- Datum: the outer face of the deck plate that carries the bearings; z outward, along the axis.
- The part joins a scrubbing roller to its bearings and, at the driven end, to a belt pulley. One pattern serves all four roller ends of a robot: 1200 a year.
- Two ball bearings, bore 17, width 10, at z -28 to -18 and -2 to 8, with a spacer between their inner rings.
- Shaft seal for a 22 shaft at z -36 to -29.
- Roller socket: bore 22.6, from about z -45 inward, floor at z -77. It is turned by a 6 mm cross pin at z -60 and must be free to float endwise.
- Pulley hub: bore 14, key 5 × 5 × 14, outer end at z 32, held by an M5 screw and washer. Tightening it must not load the bearings.
- Torque 5.8 N m, 14 at a jam.
- Water, detergent and grit inboard of the seal.

Everything sits on one axis, so this is a turned part with steps that fall outward from 22 to 17 to 14 mm. Stainless 303 cuts freely and stands the splash.

The 22 mm end runs in the seal and enters the roller's socket with 0.6 mm of play. It stops at z -72, 5 mm short of the socket's floor, so the roller can float. A reamed 6 mm cross hole holds the pin.

The bearing seat is 17.01 mm, a light press fit against the 22 mm shoulder. It ends at z 8.2, 0.2 mm beyond the outer bearing. The hub lands on that step, so its screw does not squeeze the bearings. The shaft ends at 30.5, short of the hub, so that the M5 screw really clamps.

At 14 N m the 14 mm end sees 26 MPa in torsion, before the key seat's notch. The idle ends leave the key seat empty.

CAD program (CadQuery, mm):

```python
"""Spindle."""

import cadquery as cq

BEARING_PLAY = 0.2


def turned(profile):
    """Revolves points (diameter, z) about z."""
    points = [(d / 2, z) for d, z in profile]
    return cq.Workplane("XZ").polyline(points).close().revolve(360, (0, 0, 0), (0, 1, 0))


PITCH = 0.8


def tapped(d, top, depth):
    """A blind thread, with the tap drill's hole three pitches deeper."""
    core = round(d - PITCH, 1)
    end = top - depth - 3 * PITCH
    return turned([(0, top), (d, top), (d, top - depth), (core, top - depth), (core, end), (0, end - 0.3 * core)])


RING_Z = (-28, -2)
JOURNAL, HUB_SEAT = 17.01, 8 + BEARING_PLAY  # k5; the hub is clamped on a shoulder, so its screw does not load the bearings
SPINDLE = [(20, -72), (22, -71), (22, RING_Z[0] - 0.6), (21.4, RING_Z[0]), (JOURNAL, RING_Z[0]), (JOURNAL, HUB_SEAT - 0.3), (16.4, HUB_SEAT), (13.98, HUB_SEAT), (13.98, 30), (13, 30.5)]
DRIVE_PIN_Z, KEY_L, SPINDLE_KEY_Z = -60, 14, 19


def key_seat(z):
    """For a key 5 x 5 on a shaft of 14."""
    return cq.Workplane("YZ", origin=(4, 0, z)).slot2D(KEY_L, 5, 90).extrude(5)


bottom, top = SPINDLE[0][1], SPINDLE[-1][1]
drive_pin_hole = cq.Workplane("XZ", origin=(0, 0, DRIVE_PIN_Z)).circle(6 / 2).extrude(12, both=True)

spindle = (
    turned([(0, bottom), *SPINDLE, (0, top)])
    .cut(tapped(5, top, 10))
    .cut(key_seat(SPINDLE_KEY_Z))
    .cut(drive_pin_hole)
)

result = spindle
```
